This tray carries a closed electronics box above a battery in a soccer robot.

All positions are from the centre of the box's floor, in mm:
- The box covers 180 x 126, weighs about 2 kg, and stands flat on the tray. It has M3 threads in its floor at (±84, ±57), reached from below.
- Three posts, 12 in diameter and tapped M4 from the top, stand under the tray at (-62, 51), (-14, -51) and (68, -51).
- The battery slides past 4.5 below the posts' tops.

Bumps reach 10 g in any direction. The robot is used indoors. Build quantity: 6 a year.

A flat plate is enough: 4 mm 6061, laser-cut to the box's own 180 x 126 mm with 5 mm corner radii.

The M4 holes over the posts are countersunk, because the box stands flat on top of them. The four M3 holes are plain. Low button heads under the plate, 1.65 mm high, leave nearly 3 mm to the battery.

The box's centre lies close to the line between the first and third posts, which are 165 mm apart, so I check the plate as a beam along that line. At 10 g the box pulls with about 200 N: 200 x 165/4 = 8,250 N mm. With 100 mm of width at work, 100 x 4²/6 = 267 mm³, and the stress is 31 MPa. The two corners without a post overhang, and the post screws hold them down.

CAD program (CadQuery, mm):

```python
"""Kicker tray.

The origin is the robot's centre, at ground level; the centre of the box's floor is at (24, 105, 120).
"""

import cadquery as cq

CLEAR = {2: 2.4, 3: 3.4, 4: 4.5, 5: 5.5, 6: 6.6}
COUNTERSINK = 9
TRAY_T = 4
TRAY_X = (-66, 114)
TRAY_Y = (42, 168)
TRAY_POSTS = [(-38, 156), (10, 54), (92, 54)]
HV_AT = (24, 105)
HV_SCREWS = [(x, y) for x in (-84, 84) for y in (-57, 57)]

result = (
    cq.Workplane("XY")
    .moveTo(sum(TRAY_X) / 2, sum(TRAY_Y) / 2)
    .rect(TRAY_X[1] - TRAY_X[0], TRAY_Y[1] - TRAY_Y[0])
    .extrude(TRAY_T)
    .edges("|Z")
    .fillet(5)
    .faces(">Z")
    .workplane(origin=(0, 0, TRAY_T))
    .pushPoints(TRAY_POSTS)
    .cskHole(CLEAR[4], COUNTERSINK, 90)
    .faces(">Z")
    .workplane(origin=(*HV_AT, TRAY_T))
    .pushPoints(HV_SCREWS)
    .hole(CLEAR[3])
)
```
